The foot hub ties three things together at one side of a powered ankle: pivot pin, foot plate and heel lever. Datum is the ankle axis, x to the rear along the lever, z up, y from the hub's middle plane, in mm. With the shoe flat, x falls 4 degrees to the rear.

- Pin: 8.005 diameter, fixed in the hub. Bearing inner rings, 10.6 outside, are clamped against it 7.2 apart.
- Fork round it: slot 7.5 wide and 26 long, its floor 13 above the axis. From shoe flat and fork upright, the hub swings 40 degrees toes-up and 34 toes-down, and should touch the floor only at 36 toes-down.
- Foot plate, on the face at y 3: M5 screws at (-26, -2) and (-26, -22); 4 m6 dowels at (-26, -12) and (-26, -38), about 1.7 kN each.
- Heel lever: 10 thick, top face at z -36, M4 screws from below at x -5 and 13. Its tip is pulled up with 395 N at x 152, and a heel rope pulls it down with up to 450 N at x 26.
- Cable tie, 2.5 wide: goes through the web at (5.5, -20.5) and down round the lever, to hold a sensor lead.

A million load cycles; 80 a year.

The lever wants to pry itself off, so the hub needs a long heel behind the screws. I run the seat back to x 54. The lever then bears near x 50, and by leverage the harder-loaded M4 sees about 640 N. The seat is 10 mm wide and 5.5 deep; the rest is a 6 mm web that clears the fork's slot.

I mill it from both sides in 7075-T6. A raised boss gives the inner rings their 7.2 mm span, and its 7.98 bore grips the pin. Pockets 2.2 mm deep on each side lighten the web. They stop at z -23, above the ends of the lever's tapped holes.

The dowel seats are reamed to 3.99 through hub and foot plate together, since two tight round pins allow no error in distance. A notch in front clears the fork in a crouch, and a rear shoulder meets its floor at 36 degrees.

CAD program (build123d, mm):

```python
"""Foot hub. Joins foot plate, heel lever and pivot pin. Its rear shoulder backs up the toes-down stop at 34 degrees.
Drawn in side view: X to the rear, Y is the brief's z, and Z runs across the web."""

import math
from build123d import *

TOES_DOWN = 30
CROUCH = 40  # toes-up the joint runs free this far, so that a crouch or stumble meets no stop and puts no weight on the bearings
OVERRUN = 4
BACKUP = 2  # past the toes-down stop at 34 degrees, to the hub's rear shoulder
LEVER_DROOP = 4  # the levers fall to the rear by this much when the shoe stands flat
PITCH = {1.6: 0.35, 2: 0.4, 2.5: 0.45, 3: 0.5, 4: 0.7, 5: 0.8, 6: 1, 8: 1.25}
LEAD_IN = 0.3
HUB_BORE = 7.98
BEARING_W = 5
FLANGE_W = 1.1
WEB = 6
FORK_T = 14.8
BEARING_SEAT = BEARING_W - FLANGE_W
FLANGE_PLAY, BOSS_D = 0.1, 11.2
BOSS_SPAN = FORK_T + 2 * FLANGE_PLAY - 2 * BEARING_SEAT
SLOT_FLOOR = 13
STRUT_W = 26
LEVER_TOP = -36
LEVER_SCREWS = (-5, 13)
HUB_REAR, HUB_CHIN, HUB_CROWN, HUB_HEEL_R = 54, -44, 11.5, 4
HUB_NOTCH, HUB_NOTCH_R = (-18.5, -2), 3.2  # clears the fork's corner in a crouch
SEAT_FRONT, SEAT_W, SEAT_T, HUB_THREAD = -16, 10, 5.5, 9.2
HUB_POCKET, POCKET_DEPTH = [(-18, -11), (7, -9), (14, 2), (39, -23), (-18, -23)], 2.2
BOLT_X, BOLT_EDGE = -26, 6.5
PLATE_BOLTS = [(BOLT_X, -2), (BOLT_X, -22)]
PLATE_DOWELS = [(BOLT_X, -12), (BOLT_X, -38)]
DOWEL_SEAT = 3.99  # reamed through plate and hub together, and tight in both
HUB_FRONT, PLATE_REAR, PLATE_TOP = BOLT_X - BOLT_EDGE, BOLT_X + BOLT_EDGE, PLATE_BOLTS[0][1] + BOLT_EDGE
HUB_TIE, HUB_TIE_HOLE = (5.5, -20.5), 4


def turned(point, angle):
    """A point turned anticlockwise about the origin."""
    c, s = math.cos(math.radians(angle)), math.sin(math.radians(angle))
    return (point[0] * c - point[1] * s, point[0] * s + point[1] * c)


def outline(corners):
    """A closed outline through corners, each given with its radius."""
    with BuildSketch(mode=Mode.PRIVATE) as sketch:
        with BuildLine():
            Polyline([corner for corner, _ in corners], close=True)
        make_face()
        for corner, radius in corners:
            if radius:
                fillet(sketch.vertices().sort_by_distance((*corner, 0))[0], radius)
    face = sketch.sketch.face()
    return face if face.normal_at().Z > 0 else -face


def profile(points):
    """A half section (radius, height) to revolve about Z."""
    return Plane.XZ * outline([(point, 0) for point in points])


def rims(builder, diameter):
    """The round edges of a bore."""
    return builder.edges().filter_by(GeomType.CIRCLE).filter_by(lambda edge: edge.is_closed and abs(2 * edge.radius - diameter) < 1e-6)


def drilled_depth(d, thread):
    return thread + 3 * PITCH[d]


def blind_thread(d, thread):
    """A tapped blind hole down -Z, with the tap drill's run-out and point."""
    core, depth = (d - PITCH[d]) / 2, drilled_depth(d, thread)
    return Solid.revolve(profile([(0, 0), (d / 2, 0), (d / 2, -thread), (core, -thread), (core, -depth), (0, -depth - core * math.tan(math.radians(20)))]), 360, Axis.Z)


HUB_STOP = [turned((x, SLOT_FLOOR), LEVER_DROOP - TOES_DOWN - OVERRUN - BACKUP) for x in (5, STRUT_W / 2)]
HUB_BROW = [turned((0, 8), LEVER_DROOP + CROUCH + BACKUP), turned((12, 0), LEVER_DROOP + CROUCH + BACKUP)]
HUB_CORNERS = [((HUB_FRONT, PLATE_TOP - 0.5), 5), ((HUB_FRONT, HUB_CHIN), 5), ((PLATE_REAR, HUB_CHIN), 4), ((PLATE_REAR, LEVER_TOP), HUB_NOTCH_R),
               ((HUB_REAR, LEVER_TOP), HUB_HEEL_R), ((HUB_REAR, LEVER_TOP + SEAT_T + 3), 2), *((corner, 0) for corner in reversed(HUB_STOP)),
               ((0, HUB_CROWN + 0.5), 10), (tuple(n + b for n, b in zip(HUB_NOTCH, HUB_BROW[1])), 8), (HUB_NOTCH, HUB_NOTCH_R),
               (tuple(n + b for n, b in zip(HUB_NOTCH, HUB_BROW[0])), 3)]


def hub_pocket(corners):
    return outline([(corner, 2.6) for corner in corners])


with BuildPart() as hub:
    extrude(outline(HUB_CORNERS), amount=SEAT_W / 2, both=True)
    for way, align in ((1, Align.MIN), (-1, Align.MAX)):
        with Locations((0, LEVER_TOP + SEAT_T, way * WEB / 2)):
            Box(3 * HUB_REAR, 2 * HUB_REAR, SEAT_W, align=(Align.CENTER, Align.MIN, align), mode=Mode.SUBTRACT)
        with Locations((SEAT_FRONT, LEVER_TOP, way * WEB / 2)):
            Box(HUB_REAR, HUB_REAR, SEAT_W, align=(Align.MAX, Align.CENTER, align), mode=Mode.SUBTRACT)
        extrude(Pos(0, 0, way * WEB / 2) * hub_pocket(HUB_POCKET), amount=-way * POCKET_DEPTH, mode=Mode.SUBTRACT)
    Cylinder(BOSS_D / 2, BOSS_SPAN)
    Cylinder(HUB_BORE / 2, SEAT_W, mode=Mode.SUBTRACT)
    chamfer(rims(hub, HUB_BORE) + rims(hub, BOSS_D).sort_by(Axis.Z)[::3], LEAD_IN)
    for spots, d in ((PLATE_BOLTS, 5), (PLATE_DOWELS, DOWEL_SEAT), ([HUB_TIE], HUB_TIE_HOLE)):
        with Locations(*spots):
            Hole(d / 2)
    with Locations(*(Plane((x, LEVER_TOP, 0), z_dir=(0, -1, 0)) for x in LEVER_SCREWS)):
        add(blind_thread(4, HUB_THREAD), mode=Mode.SUBTRACT)

result = hub.part
```
